Each of a spray drone's six arms needs a beam between the fold at the body and the motor. It also serves as the conduit for the speed controller's leads.

Datum: the floor of the inner socket.
- Both sockets have a 25.1 mm bore and are 40 mm deep. Their floors are 360 mm apart, facing each other.
- A 3 mm dowel in each socket sets the beam's angle and position: at 14 mm, from the left side as one looks outward to the motor, and at 346 mm, from the top. The beam must not touch the socket floors.
- The leads lie coiled inside and need 22 mm clear. Nothing may cross the middle.
- Load: 58 N upward at 385 mm, on the motor's axis.
- Rain, spray and cleaning liquid.
- Yearly need: 240.

The sockets fix the outside at 25 mm and the leads want 22 mm inside, so a drawn tube with a 1 mm wall suits both. The worst bending is at the inner socket's mouth: 58 N × 345 mm = 20 N m. On 435 mm³ that is 46 MPa, far below the yield of 6061, and the motor end rises by about 2 mm. A thicker wall would add mass that this load doesn't call for.

The tube is sawn to 358 mm, 1 mm short of each socket floor. The saw cut therefore sets nothing: the two dowel holes do, 13 mm from each end and a quarter turn apart. They are drilled at 3.03 mm through one wall only, which keeps the dowels away from the leads. The inner hole is in the side, where lift causes least stress.

Anodising protects it from the wet.

The part in FreeCAD (millimetres):

```python
"""Arm tube. z runs outward from its inner end, which stands 1 mm out from the inner socket's floor; -x is up."""

import FreeCAD as App
import Part
from FreeCAD import Vector

MOTOR_X = 400  # from the pivot to the motor's axis
ARM_D = 25
ARM_WALL = 1
TUBE_IN, TUBE_OUT = 15, 25  # the floors of the tube's sockets, from the pivot and from the motor's axis
TUBE_PLAY = 1  # the sawn tube stands clear of both floors, so that its dowels alone set the arm's length
ARM_L = MOTOR_X - TUBE_IN - TUBE_OUT - 2 * TUBE_PLAY
PIN_HOLE = 3.03
PIN_FROM_END = 14
TO_Y = Vector(0, 1, 0)


def tube(d, wall, length):
    return Part.makeCylinder(d / 2, length).cut(Part.makeCylinder(d / 2 - wall, length))


ARM_PINS = [
    (Vector(0, 0, PIN_FROM_END - TUBE_PLAY), TO_Y),
    (Vector(0, 0, ARM_L - PIN_FROM_END + TUBE_PLAY), Vector(-1, 0, 0)),
]

arm = tube(ARM_D, ARM_WALL, ARM_L)
for base, direction in ARM_PINS:
    arm = arm.cut(Part.makeCylinder(PIN_HOLE / 2, ARM_D, base, direction))

result = arm
Part.show(result)
```
